One carriage per axis, four axes, 1,200 a year. Heights are from the axis's underside. It runs in a channel 34 wide on 3 mm balls, rows at ±16.5 and 14 up, with hardened strips 3 thick and 6.2 wide let into its sides. Balls return through 5 mm tubes at ±9, and turn in a cap at each end, held by two M2.5 at ±3.6 and 14 up. A ball nut, 22 x 40 with four M3 on 23 x 17, sits 30 up on a 12 mm screw; a grease groove 3 wide and 1 deep runs round it, 33.5 from its flange, with a hole into the nut. Covers leave a 25 slot from 44 to 47 up. Above them a sealing strip 33 wide passes lengthwise, rising to 54.7 over a guide, which stands on two 3 mm pegs 44 apart lengthwise. The tool face is 58 up, with M5 on 42 across by 52 along and two 3 mm dowels 42 apart across. A 2 mm thick hood, its top 57.7 up, screws down between the tool's bearing points. Worst load: 570 N upward pull, 134 lengthwise from centre. Grease enters from either side, between two M2.5, 12 apart, for a limit-switch flag. Length: 75 at most.

The outline suits an extrusion in 6063-T6, cut to 67 mm, with pads, ends and strip seats milled. The body is 32 wide up to 43, then a 23 mm neck passes the slot with 1 mm each side. Wings spread to 50 above the covers.

The tool sits on six pads, 8 × 14.5 mm. The rows are 34 apart inside, so the sealing strip passes between them. Gaps milled to 55.7 let the hood lie between pads, 0.3 mm below the tool.

The pull gives 570 × 134 = 76 N m, so the nearer pair of M5 screws takes 76,000 / 52 + 285 = 1,750 N. They sit 9.5 mm outside the neck, on a wing 4.7 mm thick: 875 × 9.5 / (33.5 × 4.7² / 6) = 67 MPa over half its length.

An M3 grease port on each side meets a riser that runs down past the nut to a lengthwise hole feeding both ends, where the balls turn.

CAD program (CadQuery, mm):

```python
"""Slider."""

import math
import cadquery as cq

SIDES = (-1, 1)
PITCH = {2.5: 0.45, 3: 0.5, 4: 0.7, 5: 0.8, 6: 1.0, 8: 1.25}
CARRIAGE_DOWEL = (3, 8)
DOWEL_FIT, DOWEL_LEAD_IN = 0.02, 0.3  # a hole is reamed so much under size to hold a dowel, and so much over to slip on it
BODY_W = 54
AXIS_Z = 30
BALL_Z = 14
RETURN_X = 9
RACE_W, RACE_T, RACE_LAND, RACE_FLANK = 6.2, 3, 0.6, 14
RACE_FACE = RACE_W - 2 * (RACE_T - RACE_LAND) * math.tan(math.radians(RACE_FLANK))
STAKE_Z, STAKE_W, STAKE_DEPTH = 4.3, 1, 1.7  # the notches left above and below the seat where a roller stakes its lips onto the strip
SLEEVE_D = 5
CAP_SCREW_X = 3.6
SLIDER_L, SLIDER_W, SLIDER_FOOT, SLIDER_SHOULDER, NECK_W = 67, 32, 8, 43, 23
WING_Z, DECK_Z = 47.8, 52.5
LAND_X, LAND_Z, PAD_L = (17, 25), 58, 14.5
TOOL_X, TOOL_Y = 21, 26  # tool face: 4 x M5 on 42 x 52, two dowels 42 apart
PAD_Y = (SLIDER_L - PAD_L) / 2
HOOD_SCREW_Y = PAD_Y / 2
OIL_Z, OIL_PLUG, FLAG_Y = 50.3, (3, 4), 6  # beside the port, two threads take the flag of the buyer's limit switches
OIL_RISER_D, OIL_MAIN_D, OIL_BALL_D, OIL_BALL_SEAT = 3.8, 3, 4, 4.2  # a pressed ball shuts the riser's foot
HOOD_TOP = 57.7
HOOD_WALL = 2
PEG_D = 3
PEG_L = 4
PEG_Y = 22
LEAD_IN = 0.4
SCREW_BORE = 14
NUT_D = 22
NUT_L = 40
NUT_SCREW = (11.5, 8.5)
RIDGE_Z = HOOD_TOP - HOOD_WALL


def core_d(m):
    """Diameter of the drill under a thread."""
    return round(m - PITCH[m], 2 if m < 3.5 else 1)


def tapped(part, face, at, m, depth):
    """Blind threads in a face. Threads are plain, at their major diameter."""
    return (
        part.copyWorkplane(face)
        .pushPoints(at).hole(core_d(m), depth + 3 * PITCH[m])
        .pushPoints(at).hole(m, depth)
    )


def level(z):
    """A workplane that looks up from height z."""
    return cq.Workplane("XY", origin=(0, 0, z))


def end(s, z):
    """A workplane on the front (-1) or rear (1) end, with its origin at height z."""
    return cq.Workplane(cq.Plane((0, s * SLIDER_L / 2, z), (1, 0, 0), (0, s, 0)))


def flank(s):
    """A workplane on the side of a wing, with its origin at the oil port."""
    return cq.Workplane(cq.Plane((s * LAND_X[1], 0, OIL_Z), (0, 1, 0), (s, 0, 0)))


def mirrored(half):
    """A whole outline from its right half, which runs upward."""
    return [*half, *[(-p[0], *p[1:]) for p in reversed(half)]]


def race_seat(face_x):
    """Corners, rising, of a raceway's staked seat in the wall at face_x."""
    half = [
        (0, STAKE_Z + STAKE_W / 2),
        (STAKE_DEPTH, STAKE_Z),
        (0, STAKE_Z - STAKE_W / 2),
        (0, RACE_FACE / 2),
        (RACE_T - RACE_LAND, RACE_W / 2),
        (RACE_T, RACE_W / 2),
    ]
    return [(face_x - deep, BALL_Z - z) for deep, z in half] + [(face_x - deep, BALL_Z + z) for deep, z in reversed(half)]


def slider_section():
    """Outline through corners (x, z), or (x, z, radius) where they are rounded."""
    side, neck = SLIDER_W / 2, NECK_W / 2
    corners = mirrored([
        (side, SLIDER_FOOT, 0.5),
        *race_seat(side),
        (side, SLIDER_SHOULDER, 1),
        (neck, SLIDER_SHOULDER, 0.5),
        (neck, WING_Z, 0.5),
        (LAND_X[1], WING_Z, 0.5),
        (LAND_X[1], LAND_Z),
        (LAND_X[0], LAND_Z),
        (LAND_X[0], DECK_Z, 0.5),
    ])
    sketch = cq.Sketch().polygon([c[:2] for c in [*corners, corners[0]]])
    for x, z, *radius in corners:
        if radius:
            sketch.reset().vertices(cq.selectors.NearestToPointSelector((x, z, 0))).fillet(radius[0])
    return sketch.reset()


slider = (
    cq.Workplane("XZ", origin=(0, SLIDER_L / 2, 0))
    .placeSketch(slider_section())
    .extrude(SLIDER_L)
)

# the hood lies between the pads
slider = slider.cut(
    level(RIDGE_Z)
    .pushPoints([(0, -HOOD_SCREW_Y), (0, HOOD_SCREW_Y)])
    .box(BODY_W, PAD_Y - PAD_L, LAND_Z - RIDGE_Z, centered=(True, True, False))
)

# screw bore and nut seat
slider = slider.copyWorkplane(end(1, AXIS_Z)).pushPoints([(0, 0)]).hole(SCREW_BORE)
slider = (
    slider.copyWorkplane(end(1, AXIS_Z))
    .pushPoints([(0, 0)])
    .cskHole(NUT_D, NUT_D + 2 * LEAD_IN, 90, NUT_L + 1)
)

# tool face, hood screws and pegs
dowel_d = CARRIAGE_DOWEL[0] - DOWEL_FIT
slider = slider.copyWorkplane(level(LAND_Z)).rarray(2 * TOOL_X, 2 * TOOL_Y, 2, 2).hole(5)
slider = (
    slider.copyWorkplane(level(LAND_Z))
    .pushPoints([(-TOOL_X, 0), (TOOL_X, 0)])
    .cskHole(dowel_d, dowel_d + 2 * DOWEL_LEAD_IN, 90, CARRIAGE_DOWEL[1] / 2)
)
slider = slider.copyWorkplane(level(RIDGE_Z)).rarray(2 * TOOL_X, 2 * HOOD_SCREW_Y, 2, 2).hole(2.5)
slider = slider.copyWorkplane(level(DECK_Z)).pushPoints([(0, -PEG_Y), (0, PEG_Y)]).hole(PEG_D, PEG_L + 1)

# nut, cap and flag threads, return bores and oil ports
slider = tapped(slider, end(1, AXIS_Z), [(x * NUT_SCREW[0], z * NUT_SCREW[1]) for x in SIDES for z in SIDES], 3, 7)
for s in SIDES:
    slider = tapped(slider, end(s, BALL_Z), [(-CAP_SCREW_X, 0), (CAP_SCREW_X, 0)], 2.5, 6.5)
    slider = (
        slider.copyWorkplane(end(s, BALL_Z))
        .pushPoints([(-RETURN_X, 0), (RETURN_X, 0)])
        .cskHole(SLEEVE_D, SLEEVE_D + 2 * DOWEL_LEAD_IN, 90, SLIDER_L / 2)
    )
    slider = tapped(slider, flank(s), [(-FLAG_Y, 0), (FLAG_Y, 0)], 2.5, 5)
    slider = slider.copyWorkplane(flank(s)).pushPoints([(0, 0)]).hole(OIL_PLUG[0], OIL_PLUG[1] + 1)

# oil ways: across the wings, and along the foot
slider = slider.copyWorkplane(flank(1)).pushPoints([(0, 0)]).hole(core_d(OIL_PLUG[0]))
slider = slider.copyWorkplane(end(1, BALL_Z)).pushPoints([(0, 0)]).hole(OIL_MAIN_D)

# the drill's point opens into the cross way
riser_top = OIL_Z - 0.5
riser = (
    cq.Workplane("XZ")
    .polyline([
        (0, SLIDER_FOOT),
        (OIL_RISER_D / 2, SLIDER_FOOT),
        (OIL_RISER_D / 2, riser_top),
        (0, riser_top + 0.2 * OIL_RISER_D),
    ])
    .close()
    .revolve(360, (0, 0, 0), (0, 1, 0))
)
slider = slider.cut(riser)

ball_d = OIL_BALL_D - 0.03
foot = cq.Workplane(cq.Plane((0, 0, SLIDER_FOOT), (1, 0, 0), (0, 0, -1)))
slider = (
    slider.copyWorkplane(foot)
    .pushPoints([(0, 0)])
    .cskHole(ball_d, ball_d + 2 * DOWEL_LEAD_IN, 90, OIL_BALL_SEAT)
)

result = slider
```
